In a dancing toy, a rod takes the motion of a crank pin up to the lever that swings an arm. Both pins are acetal, 4.4 mm in diameter, parallel, and 37.5 mm apart. The lower one circles with a 3 mm radius at 67 rpm, and the upper one rocks through ±15°. On each pin there is at least 2.0 mm of width between the lever or the parts beside the crank and the head of a retaining screw. The heads are 6.4 mm across. Nothing may stand further inboard than the eyes, but outboard between the heads there is free room. The rod carries 4 N back and forth, and 18 N if the upper lever jams. It gets grease once, at assembly. 400,000 a year.

Slow, lightly loaded, greased joints suit acetal, which can be its own bearing. The bores are 4.6 mm, so 0.2 mm of play absorbs small errors in the pins' alignment.

The eyes are 1.6 mm thick and fit the 2.0 mm width with room to move. Their outside diameter of 7.8 mm leaves a 1.6 mm wall round the bore. At 18 N the two walls carry 18/5.1 = 3.5 MPa.

Compression of the slim middle is the weaker point. A 4 × 1.6 mm bar of this length buckles at about 26 N, too near the jam load for a plastic part. Between the screw heads I thicken it to 2.5 mm, all on the outboard side, which makes it nearly four times as stiff. The thick part starts 4.4 mm from each pin's centre, 1.2 mm clear of the heads. The inboard face stays flat, and the piece leaves a simple two-part mould.

CAD program (OpenSCAD, mm):

```openscad
// Arm link.

$fn = 96;

CRANK_PIN_D = 4.4;
PIN_PLAY = 0.2;
LINK_LENGTH = 37.5;
LINK_X = [24.2, 25.8];
LINK_EYE_D = 7.8;
LINK_SHANK = [4, 2.5];

module link() {
    linear_extrude(LINK_X[1] - LINK_X[0])
        difference() {
            union() {
                translate([0, -LINK_SHANK[0] / 2])
                    square([LINK_LENGTH, LINK_SHANK[0]]);
                for (x = [0, LINK_LENGTH])
                    translate([x, 0])
                        circle(d = LINK_EYE_D);
            }
            for (x = [0, LINK_LENGTH])
                translate([x, 0])
                    circle(d = CRANK_PIN_D + PIN_PLAY);
        }
    // thicker between the screw heads, against buckling
    translate([(LINK_EYE_D + 1) / 2, -LINK_SHANK[0] / 2, 0])
        cube([LINK_LENGTH - LINK_EYE_D - 1, LINK_SHANK[0], LINK_SHANK[1]]);
}

link();
```
